An electric screw actuator raises the scrubbing deck of a floor-cleaning robot. It needs a fixed point to hang from, 153 mm above the top of the steel chassis plate. Its tail eye is 43.4 mm wide and takes a 10 mm pin that lies across the machine. From that pin the housing reaches 57 mm forward, 18 mm back and 12 mm up, and its motor hangs in front. The rod passes down through an opening in the plate, 45 mm wide and 36 mm long, centred under the pin. The actuator is dropped in from above, loads the pin with up to 1,000 N along the rod, and hardly swings. The air is damp, and 200 are needed a year.

The pin needs a cheek on each side, and the motor needs the front left open. A channel does both: one piece of 3 mm S235, laser-cut, folded and welded upright onto the plate round three sides of the opening. Its back ties the cheeks together, so they can't splay and need no jig to space them.

It is 51 mm wide outside and 45 inside, which leaves 0.8 mm on each side of the eye. The back's inner face is 23 mm behind the pin, 5 mm clear of the housing. Each cheek takes 500 N on a 10 mm pin: 500/(10 × 3) = 17 MPa, far below the steel's 235. The 10.2 mm holes sit 18 mm from the top and front edges. Powder coat keeps the damp off.

The model, in OpenSCAD:

```openscad
// Mast.

$fn = 96;

BASE_Z = 260;
CLEVIS = 3;
CLEVIS_X = 25.5;
PIN_HOLE = 10.2;
DECK_EYE_Z = 163;
DECK_ACTUATOR = 250;
MAST_Z = DECK_EYE_Z + DECK_ACTUATOR;

height = MAST_Z + 18 - BASE_Z;

// A cylinder along X.
module cross_peg(d, y, z, half = 400) {
    translate([0, y, z])
        rotate([0, 90, 0])
            cylinder(d = d, h = 2 * half, center = true);
}

// A rounded rectangle, centred in x and standing on y = 0.
module rounded_rectangle(width, depth, radius) {
    translate([-width / 2 + radius, radius])
        offset(r = radius)
            square([width - 2 * radius, depth - 2 * radius]);
}

// Sheet folded to a U, with an inside radius of one thickness; the origin is the middle of its back.
module channel(width, depth, sheet, length) {
    linear_extrude(height = length, center = true)
        intersection() {
            difference() {
                rounded_rectangle(width, depth + 8 * sheet, 2 * sheet);
                translate([0, sheet])
                    rounded_rectangle(width - 2 * sheet, depth + 8 * sheet, sheet);
            }
            translate([-width, 0])
                square([2 * width, depth]);
        }
}

difference() {
    translate([0, -26, height / 2])
        channel(2 * CLEVIS_X, 44, CLEVIS, height);
    cross_peg(PIN_HOLE, 0, MAST_Z - BASE_Z);
}
```
